A screw actuator swings each of the tug's two latches. Its rear eye, 19.6 mm wide, hangs on an 8 mm shoulder screw between two of these pieces, one above and one below. Take the screw at rest as datum. From there it must be free to slide 5 mm straight back, where a separate spring takes the push. You carry the pull when a latch opens, up to 830 N on the pair if it jams, and 100 N sideways.

An upright steel plate, 4 mm thick, has its near face 47 mm behind the datum. For each piece it has a slot 16.4 wide and 4.4 high, centred 12.2 mm above or below the eye's middle. Dry, indoors. We need 160 a year.

The piece has to guide a screw over 5 mm and stop it at the front. A flat plate with a slot does both, so I laser-cut it from 4 mm S235. The thickness suits the 4.4 mm slot in the upright plate and leaves 0.4 mm beside the eye.

The guide slot is 8.3 wide with its end centres 5 mm apart, which leaves room for paint. In a jam each piece takes 415 N on the slot's front end: 415 / (8 × 4) = 13 MPa. The sideways 50 N acts 47 mm from the upright plate, so the outline widens from 18 mm at the nose to 36 mm at the root, where the stress is only about 3 MPa.

A tab 16 wide and 4 long enters the plate's slot and places the piece for welding, but it doesn't hold it square. It has 0.4 mm of play there, and a tilt of half a degree moves the nose, 56 mm out, by 0.5 mm: more than the gap beside the eye. So each pair is welded with a square block 20.4 mm thick clamped between the two pieces and pushed against the upright plate. Top and bottom pieces are the same.

The part in build123d (millimetres):

```python
"""Ram cheek."""

from functools import cache
from build123d import *

X, Y, Z = Vector(1, 0, 0), Vector(0, 1, 0), Vector(0, 0, 1)
PLATE_T = 4
BAY = (244, 580)  # the drive bay between the bulkheads
LATCH_X = -19
CRANK = (37, 12)
LATCH_STROKE = 70
RAM_L = 105
RAM_X = LATCH_X + CRANK[0] + RAM_L + LATCH_STROKE
RAM_GIVE = 5
CHEEK_T = 4
CHEEK_W = 36
CHEEK_TAB = 16
CHEEK_SLOT = 8.3
CUT = Mode.SUBTRACT


def push(sketch, axis, span, mode=Mode.ADD):
    """Extrudes a sketch from one end of span to the other."""
    plane, way = {"x": (Plane.YZ, X), "y": (Plane.XZ, Y), "z": (Plane.XY, Z)}[axis]
    extrude(Pos(way * min(span)) * plane.location * sketch, max(span) - min(span), dir=way, mode=mode)


def outline(corners):
    """A polygon; a third number rounds that corner."""
    with BuildSketch() as shape:
        Polygon(*[c[:2] for c in corners], align=None)
        for u, v, r in [c for c in corners if len(c) > 2 and c[2]]:
            fillet(shape.vertices().sort_by_distance((u, v, 0))[0], r)
    return shape.sketch


def plate(axis, span, corners, mode=Mode.ADD):
    push(outline(corners), axis, span, mode)


def pad(axis, span, u, v, r=0, mode=Mode.ADD):
    plate(axis, span, [(u[0], v[0], r), (u[1], v[0], r), (u[1], v[1], r), (u[0], v[1], r)], mode)


def about(size, middle=0):
    return (middle - size / 2, middle + size / 2)


@cache
def make_ram_cheek():
    through, root, nose = about(CHEEK_T), BAY[0] - PLATE_T - RAM_X, 9
    with BuildPart() as cheek:  # its origin is the ram's pin at rest
        plate("z", through, [(-nose, -nose, 8), (root, -CHEEK_W / 2), (root, CHEEK_W / 2), (-nose, nose, 8)])
        pad("z", through, (root, root + PLATE_T), about(CHEEK_TAB))
        with BuildSketch() as slot:
            SlotCenterPoint((RAM_GIVE / 2, 0), (0, 0), CHEEK_SLOT)
        push(slot.sketch, "z", through, CUT)
    return cheek.part


result = make_ram_cheek()
```
